The boom of a drilling rig is swung by a level hydraulic cylinder beside it. Two lugs, one above and one below the cylinder's eye, hold its fixed end on the deck. Design one lug to serve in both places.

Measured from the upright pin's axis:
- Pin 40 mm, fixed in the lugs; the cylinder turns on it by about 12° in all.
- The eye between the lugs has a 40 mm radius. The cylinder's body, 85 mm in diameter, begins 50 mm ahead of the axis and is too thick to pass between the lugs.
- An upright web stands 70 mm behind, and two upright gussets stand 60 mm to each side. The gussets end 25 mm behind the axis. All are steel and can be welded to.
- The cylinder points forward. It pushes with 54 kN and pulls with 36 kN, shared by the two lugs.
- Open to rain and stones.

Twenty-four lugs are needed each year.

One lug takes 27 kN in thrust and 18 kN in pull. A flat plate of S355, 20 mm thick and laser-cut, is enough: the pin presses with 27,000 / (40 × 20) = 34 MPa. The laser cuts the hole to 36 mm only. Once both lugs are welded in, they are bored in line to the 40 mm drawn, because the cut and the pull of the welds would leave the two holes too rough and too far out of line for the pin.

The nose is a 42 mm radius about the pin, which leaves 22 mm of metal round the hole and stays 8 mm clear of the cylinder's body. In pull that makes 18,000 / (2 × 22 × 20) = 20 MPa.

Behind the pin the plate widens to 120 mm, so it fills the space between the gussets. It is welded along the web at its back and along 45 mm of each gusset. The force then leaves on three sides, and the web alone doesn't have to take it in bending.

The outline is symmetrical about the cylinder's line, so the same piece serves above and below.

The model, in CadQuery:

```python
"""Anchor lug."""

import math
import cadquery as cq

PIN = 40
LUG = 20
ANCHOR_HALF, ANCHOR_BACK = 60, 70  # the swing cylinder's bracket
NOSE = 42  # radius round the pin
SHOULDER = -25  # x where the flanks meet the bracket

# the flanks run from the shoulder corners tangent to the nose
angle = math.atan2(ANCHOR_HALF, SHOULDER) - math.acos(NOSE / math.hypot(SHOULDER, ANCHOR_HALF))
tx, ty = NOSE * math.cos(angle), NOSE * math.sin(angle)

result = (
    cq.Workplane("XY")
    .moveTo(tx, -ty)
    .threePointArc((NOSE, 0), (tx, ty))
    .lineTo(SHOULDER, ANCHOR_HALF)
    .lineTo(-ANCHOR_BACK, ANCHOR_HALF)
    .lineTo(-ANCHOR_BACK, -ANCHOR_HALF)
    .lineTo(SHOULDER, -ANCHOR_HALF)
    .close()
    .moveTo(0, 0)
    .circle(PIN / 2)
    .extrude(LUG)
)
```
